This strut is one of two that carry a front motor of a quadcopter.

- Datum: x left of the centreline, y aft; left arm described, right arm mirrored.
- Motor: axis at (156, −100), four M3 screws on a 19 mm circle turned 7°, and an 8 mm hole for the shaft end.
- Partner strut: comes from (26, −104). On the left arm its motor pad fills the lower 4 mm of the arm's height, on the right arm the upper 4 mm. The pad has a 16.6 mm radius and four notches of 9 mm radius, centred 20.4 mm out.
- Body plates: 8 mm apart, the lower ending at x = 35 and the upper at 33.5, with an M4 screw at (25.5, −38) and an M3 at (15.25, −47.25).
- Centre block: face at x = 9.9, and a 45° flank from (9.9, −46.5) to (24.45, −32).
- The rear strut's root begins at y = −32.
- Loads: 13 N up at the motor; 105 N along the strut in a knock.
- 300 a year; dealers want one spare for both sides.

One spare for both sides means a flat piece that can be turned over, so the joint with the partner must lie at mid-thickness. I rout it from 8 mm phenolic laminate, with the fibres along the strut.

At the motor it ends in a whole pad 4 mm thick. The bar keeps its full 8 mm up to the partner's edge, less 0.1 mm, and that shoulder keys the two together.

The bar tapers from 11 mm at the root to 8.6 mm, following the bending moment. Where it leaves the plates, 13 × 135 / (10.9 × 8² / 6) = 15 MPa, well inside the laminate's strength. Stiffness is the weak side of this material, and the arm needs a vibration test.

The foot bears on the centre block's flank and face, and stops 0.05 mm short of y = −32. A 9 mm radius blends bar and foot.

The model, in build123d:

```python
"""Front inner strut."""

import functools
import math
from build123d import *

BELLY = 5
BOTTOM_T = 3
ARM_T = 8
ARM_Z = BELLY + BOTTOM_T
M3_CLEAR = 3.2
M4_CLEAR = 4.2
FIT = 0.1  # between routed pieces that key into each other
INSIDE_R = 1.8  # inside corners, for a 3 mm cutter
LEAD_IN = 0.3
MOTOR_PCD, MOTOR_BORE = 19, 8
PAD_R, PAD_CORNER_R = 16.6, 3
NOTCH_R, NOTCH_AT = 9, 20.4
LAP_T = ARM_T / 2  # the two struts of an arm are halved into each other at the pad
MOTORS = {"front": (156, -100), "rear": (138, 121)}
PAD_TURN = {"front": 7, "rear": 14}
EARS = {"front": (26, -104), "rear": (26, 58.5)}
EAR_BOSS_R = 5.6
STRUTS = {
    ("front", "outer"): (EARS["front"], 10, (156, -101.7), 6),
    ("front", "inner"): ((30, -33.8), 11, (156, -96.7), 8.6),
    ("rear", "inner"): ((35, -25.5), 12.4, (138, 116.3), 9),
    ("rear", "outer"): (EARS["rear"], 10, (138, 123), 6.5),
}
AFT = {"front": -1, "rear": 1}
ROOT_BLEND_R = 9
STACK_Y = -32
STACK_PITCH = 30.5
WING_SCREW = (25.5, 6)  # from (0, STACK_Y)
KEY_DIAGONAL, WING_DIAGONAL = 24.6, 41.5  # 45 degree flanks of the centre block and of the roots
KEY_HALF, KEY_REACH = 10, 22
TAIL_POST = (14, 50.5)
CAGE_GAP = 22
CAGE_T = 5
CAGE_X = CAGE_GAP / 2
CAGE_FEET_Y = (-104, -96.5)


def outline(corners):
    """A face through corners (u, v) or (u, v, radius)."""
    points = [c[:2] for c in corners]
    if sum(a[0] * b[1] - a[1] * b[0] for a, b in zip(points, points[1:] + points[:1])) < 0:
        points.reverse()
    with BuildSketch(mode=Mode.PRIVATE) as shape:
        Polygon(*points, align=None)
        for corner in corners:
            if len(corner) == 3:
                fillet(shape.vertices().sort_by_distance((*corner[:2], 0))[0], corner[2])
    return shape.sketch


def polar(radius, angle):
    return Vector(radius, 0).rotate(Axis.Z, angle)


def cutter_rounded(sketch):
    """The sketch as a cutter leaves it: inside corners rounded, outside corners broken."""
    wire = sketch.face().outer_wire()
    for amount in (INSIDE_R, -INSIDE_R - LEAD_IN, LEAD_IN):
        wire = wire.offset_2d(amount)
    return Face(wire)


def holes(places, diameter):
    with BuildSketch(mode=Mode.PRIVATE) as pattern:
        with Locations(*places):
            Circle(diameter / 2)
    return pattern.sketch


WING_SCREWS = {end: (WING_SCREW[0], STACK_Y + AFT[end] * WING_SCREW[1]) for end in AFT}
STACK_SCREWS = {end: (STACK_PITCH / 2, STACK_Y + AFT[end] * STACK_PITCH / 2) for end in AFT}
CAGE_FEET = [(CAGE_X + CAGE_T / 2, y) for y in CAGE_FEET_Y]


def pad_place(end):
    return Location(MOTORS[end], PAD_TURN[end])


def motor_screws(end):
    return [Vector(MOTORS[end]) + polar(MOTOR_PCD / 2, PAD_TURN[end] + a) for a in range(0, 360, 90)]


def pad_outline(inset=0):
    with BuildSketch(mode=Mode.PRIVATE) as pad:
        Circle(PAD_R - inset)
        with PolarLocations(NOTCH_AT, 4, 45):
            Circle(NOTCH_R + 0.8 * inset, mode=Mode.SUBTRACT)
        fillet([v for v in pad.vertices() if min(abs(v.X), abs(v.Y)) > 1], PAD_CORNER_R - inset / 2)
    return pad.sketch


def strut_edge(end, which, side, along):
    """A point on one edge of a strut's taper: along is 0 at the root and 1 at the motor."""
    root, root_w, tip, tip_w = STRUTS[end, which]
    run = Vector(tip) - Vector(root)
    point = Vector(root) + run * along + run.normalized().rotate(Axis.Z, 90) * side * (root_w + (tip_w - root_w) * along) / 2
    return point.X, point.Y


def strut_bar(end, which, start=0.0):
    return outline([strut_edge(end, which, side, along) for side, along in ((-1, start), (-1, 1), (1, 1), (1, start))])


def strut_place(end, which):
    """A strut's own frame: origin on the motor axis at half thickness, x along the fibres."""
    root, _, tip, _ = STRUTS[end, which]
    return Location((*MOTORS[end], ARM_Z + ARM_T / 2), (0, 0, math.degrees(math.atan2(tip[1] - root[1], tip[0] - root[0]))))


def strut_root(end, which):
    """What is clamped between the plates, with the places of its M4 and M3 screws."""
    with BuildSketch(mode=Mode.PRIVATE) as root:
        if which == "inner":  # a foot that bears on the centre block
            foot = [(WING_DIAGONAL - 5, 0), (KEY_DIAGONAL, 0), (KEY_HALF, KEY_DIAGONAL - KEY_HALF, 2.5), (KEY_HALF, KEY_REACH, 2),
                    (WING_DIAGONAL - KEY_REACH, KEY_REACH, 2), (WING_DIAGONAL - 5, 5)]
            add(outline([(c[0], STACK_Y + AFT[end] * c[1], *c[2:]) for c in foot]))
            return root.sketch, WING_SCREWS[end], [STACK_SCREWS[end]]
        add(holes([EARS[end]], 2 * EAR_BOSS_R))
        if end == "front":  # a paddle for two M3 screws
            (x, y), (foot_x, foot_y) = EARS[end], CAGE_FEET[1]
            add(outline([(x, y - EAR_BOSS_R), (foot_x - 4.5, y - EAR_BOSS_R, 3), (foot_x - 4.5, foot_y + 4.5, 3), (foot_x + 4, foot_y + 4.5, 3), (x - 5, y + EAR_BOSS_R), (x, y + EAR_BOSS_R)]))
            return root.sketch, EARS[end], CAGE_FEET
        middle = (Vector(TAIL_POST) + Vector(EARS[end])) / 2
        SlotCenterPoint(middle, EARS[end], 9.6)  # runs on to its M3 screw
        return root.sketch, EARS[end], [TAIL_POST]


@functools.cache
def strut_profile(end, which):
    with BuildSketch(mode=Mode.PRIVATE) as profile:
        add(pad_place(end) * pad_outline())
        add(strut_bar(end, which, -0.04))
        add(strut_root(end, which)[0])
        if which == "inner":
            with Locations((0, STACK_Y - AFT[end] * (15 - FIT / 2))):  # mitre against the other inner strut
                Rectangle(120, 30, mode=Mode.SUBTRACT)
            fillet(profile.vertices().sort_by_distance((WING_DIAGONAL - 10, STACK_Y + AFT[end] * 10))[0], ROOT_BLEND_R)
    return cutter_rounded(profile.sketch)


end = "front"
which = "inner"

home = Location(MOTORS[end], strut_place(end, which).orientation.Z).inverse()
other, lap_side = ("outer", -1) if which == "inner" else ("inner", 1)
_, m4, m3 = strut_root(end, which)
with BuildPart() as part:
    with BuildSketch():
        add(home * strut_profile(end, which))
        add(home * holes([MOTORS[end]], MOTOR_BORE), mode=Mode.SUBTRACT)
        add(home * holes(motor_screws(end) + m3, M3_CLEAR), mode=Mode.SUBTRACT)
        add(home * holes([m4], M4_CLEAR), mode=Mode.SUBTRACT)
    extrude(amount=ARM_T / 2, both=True)
    with BuildSketch():
        Circle(PAD_R + 10)
        add(home * (strut_bar(end, which) - Face(strut_profile(end, other).outer_wire().offset_2d(FIT))), mode=Mode.SUBTRACT)
    extrude(amount=lap_side * LAP_T, mode=Mode.SUBTRACT)

result = part.part
```
